Design the fixed terminal that joins a 2000 A breaker's plug-in contact to a busbar. Measure back from its front end.

- In front, 2 away, ends a moving copper bar 60 x 20. Sprung fingers bridge the two, eight above and eight below, over a width of 49, and press on this part 21 to 25 back. Their faces must be level with the bar's.
- It passes an insulating wall, 29 to 37 back, through a window 60.4 x 20.3.
- A 4 mm angle bracket on its top face holds it against the push of the entering bar, about 250 N. There is room for its fixings around 55 back.
- The busbar is 60 wide, with M12 bolts in rows 83 and 123 back, 28 apart across.
- Warm, indoors. 150,000 a year.

The fingers want the same thickness as the moving bar, so I use the same stock: 60 x 20 copper, sawn to 140. The full section carries 2000 / 1200 = 1.7 A/mm². No milling or bending is needed.

Four 13 mm holes take the M12 bolts, with 17 left from the last row to the end. They take much of the section away, but there the current is already passing into the busbar.

For the bracket I tap two M6 holes right through, 32 apart and 55 back, clear of the wall and of the first busbar bolts. Across them 960 mm² remain, 2.1 A/mm² over a few millimetres. Threads in the bar need no nuts underneath.

The bar is tumbled, so that no burr lifts a finger or a joint, and silvered all over. Bare copper would oxidise under the fingers and at the busbar, and run hotter with the years.

The part in build123d (millimetres):

```python
"""Terminal."""

from functools import cache
from math import radians, tan
from build123d import *

def span(middle, size):
    return (middle - size / 2, middle + size / 2)


BAR_W = 60
BAR_T = 20
TERMINAL_Y = (321, 461)
TERMINAL_HOLE, TERMINAL_GRID, TERMINAL_EDGE = 13, (28, 40), 17  # for M12 bolts and lugs
TERMINAL_SCREWS = [(x, 376) for x in (-16, 16)]
CUT = Mode.SUBTRACT
AXES = {"x": (1, 0, 0), "y": (0, 1, 0), "z": (0, 0, 1)}


def point(axis, at, along):
    return {"x": (along, *at), "y": (at[0], along, at[1]), "z": (*at, along)}[axis]


def toward(axis, at, start, end):
    """A plane at start whose normal looks toward end."""
    return Plane(point(axis, at, start), x_dir=AXES["y" if axis == "x" else "x"], z_dir=Vector(AXES[axis]) * (end - start))


def block(x, y, z, mode=Mode.ADD):
    with Locations((sum(x) / 2, sum(y) / 2, sum(z) / 2)):
        Box(abs(x[1] - x[0]), abs(y[1] - y[0]), abs(z[1] - z[0]), mode=mode)


def rounds(axis, places, d, start, end, mode=Mode.ADD, draft=0):
    """Bosses or holes of diameter d at start; draft narrows them toward end."""
    length, foot = abs(end - start), (Align.CENTER, Align.CENTER, Align.MIN)
    with Locations([toward(axis, at, start, end).location for at in places]):
        if draft:
            Cone(d / 2, d / 2 - length * tan(radians(draft)), length, align=foot, mode=mode)
        else:
            Cylinder(d / 2, length, align=foot, mode=mode)


def holes(axis, places, d, start, end, draft=0):
    rounds(axis, places, d, start, end, CUT, draft)


@cache
def make_terminal():
    length = TERMINAL_Y[1] - TERMINAL_Y[0]
    with BuildPart() as bar:
        block(span(0, BAR_W), (0, length), span(0, BAR_T))
        with Locations((0, length - TERMINAL_EDGE - TERMINAL_GRID[1] / 2)), GridLocations(*TERMINAL_GRID, 2, 2):
            Hole(TERMINAL_HOLE / 2)
        holes("z", [(x, y - TERMINAL_Y[0]) for x, y in TERMINAL_SCREWS], 6, -BAR_T / 2, BAR_T / 2)
    return bar.part


result = make_terminal()
```
